This shaft drives the rotor of a disposable epoxy mixer from a motor above. Heights are from the underside of the block that holds the mixer.
- The rotor has an inside M4 thread up to 9.5 and seats on the shaft above that. It is changed often, by hand.
- A pressure seal for a 5 mm shaft sits from 12.4 to 16.4, and a bronze bush of 5.05 mm bore from 19 to 35. The shaft is pushed down through both.
- A coupling with a 5 mm bore starts at 115; its set screw is at 119. The motor's shaft ends at 126.
- Speed is 1,900 rpm, clockwise from above, with 0.15 N m lasting and 0.5 N m peak.
- Filled resin at up to 16 bar.
- 120 a year.

Filled resin wears a soft shaft under its seal, so I use 420 stainless, which can be hardened. It is induction hardened where seal and bush run, then ground to 5 mm.

The shaft is 123 mm long, from 1 to 124, and stays 2 mm clear of the motor's shaft. Its lower end has a right-hand M4 thread, which the resin's drag tightens at this direction of turning.

Between thread and shank is a cone from 4 to 5 mm, 1.5 mm long. It opens the seal's lip gently as the shaft goes in, and centres the rotor.

The weakest section is the 3 mm thread relief. At the peak it sees 16 × 500 / (π × 3³) = 94 MPa in shear, which 420 carries even unhardened.

A flat 0.5 mm deep over the top 10 mm takes the coupling's set screw, so a burr can't jam the coupling on.

The part in FreeCAD (millimetres):

```python
"""Mixer spindle. The rotor hangs on its M4 end, which tightens as it runs clockwise, seen from above."""

import FreeCAD as App
import Part
from FreeCAD import Vector

SPINDLE_D, SPINDLE_Z, SPINDLE_CONE, SPINDLE_FLAT = 5, (1, 124), (9.5, 11), 10


def box(xs, ys, zs):
    return Part.makeBox(xs[1] - xs[0], ys[1] - ys[0], zs[1] - zs[0], Vector(xs[0], ys[0], zs[0]))


def turned(corners):
    """Revolves (radius, z) about the z axis."""
    points = [Vector(r, 0, z) for r, z in corners]
    face = Part.Face(Part.makePolygon(points + points[:1]))
    return face.revolve(Vector(0, 0, 0), Vector(0, 0, 1), 360)


SPINDLE_LINE = [(1.4, SPINDLE_Z[0]), (2, SPINDLE_Z[0] + 0.6), (2, SPINDLE_CONE[0]), (SPINDLE_D / 2, SPINDLE_CONE[1])]  # the cone leads through the seal, and seats the rotor
SPINDLE_RELIEF = (3, SPINDLE_CONE[0] - 1.5, SPINDLE_CONE[0])


def thread_relief(d, start, end):
    return turned([(d / 2, start), (d, start), (d, end), (d / 2, end)])


FLAT = 0.5  # depth of the flat on a shaft, which faces +y


def flat(d, start, end):
    return box((-d, d), (d / 2 - FLAT, d), (start, end))


spindle = turned([(0, SPINDLE_Z[0]), *SPINDLE_LINE, (SPINDLE_D / 2, SPINDLE_Z[1]), (0, SPINDLE_Z[1])])
spindle = spindle.cut(thread_relief(*SPINDLE_RELIEF))
spindle = spindle.cut(flat(SPINDLE_D, SPINDLE_Z[1] - SPINDLE_FLAT, SPINDLE_Z[1]))

result = spindle.removeSplitter()
Part.show(result)
```
